The cargo box under a light drone tapers upward, and its front leans in by 17°. Measured up the slope from the box's lower outer edge, the front runs to 292.8 mm, where the outer width has shrunk evenly from 316 to 145 mm; it must take a door of 110 × 109 mm whose lower edge is at 102 mm, and above it, at 228 mm on the centre line, the screw of a turn button in a sleeve 6 mm across. The wall carries about 7 N, its quarter of the cargo's landing load, in dry outdoor use, and every gram costs flight time. Yearly need: 300.

With only 7 N to carry, weight decides. I take 5 mm foam board and cut the outline, doorway and hole in one stroke of a steel-rule die, which is cheap to make.

The doorway is 112 × 111 mm, 1 mm clear of the door all round. Beside its upper corners about 39 mm of board remains, enough to carry the load past the opening. The button's hole is 6 mm, so its sleeve takes the screw's clamping force and the foam is not crushed. It leaves 13 mm of board above the doorway.

A die cuts square edges, yet the wall leans. The inner lower corner hangs 5 × sin 17° = 1.5 mm below the outer one, so the board starts 1.6 mm up the slope and nothing pokes out under the box. It also stops 0.6 mm short at the top and at each side.

CAD program (OpenSCAD, mm):

```openscad
// Front wall.

$fn = 96;

BOX_X = 158;
BOX_H = 280;
BOX_LEAN = 17;
BOARD_T = 5;
LEAN_SIN = sin(BOX_LEAN);
LEAN_COS = cos(BOX_LEAN);
WALL_L = BOX_H / LEAN_COS;
BOARD_HOLE = 6;  // spacers in the foam take the screws' load
DOOR_HALF = 56;
DOOR_SILL = 101;
DOOR_HEAD = 212;
BUTTON_AT = 228;
eps = 0.01;

// Rounds the outer corners of a 2D shape.
module rounded(r) {
    offset(r = r) offset(delta = -r) children();
}

module wall_sketch(half, door = false) {
    low = 1.6;
    high = WALL_L - 0.6;
    difference() {
        rounded(0.5)
            polygon([
                for (c = [[-1, low], [1, low], [1, high], [-1, high]])
                    [c[0] * (half - c[1] * LEAN_SIN), c[1]]
            ]);
        if (door)
            translate([0, (DOOR_SILL + DOOR_HEAD) / 2])
                rounded(0.5)
                    square([2 * DOOR_HALF, DOOR_HEAD - DOOR_SILL], center = true);
    }
}

module front_wall() {
    difference() {
        linear_extrude(BOARD_T)
            wall_sketch(BOX_X - 0.6, door = true);
        translate([0, BUTTON_AT, -eps])
            cylinder(d = BOARD_HOLE, h = BOARD_T + 2 * eps);
    }
}

front_wall();
```
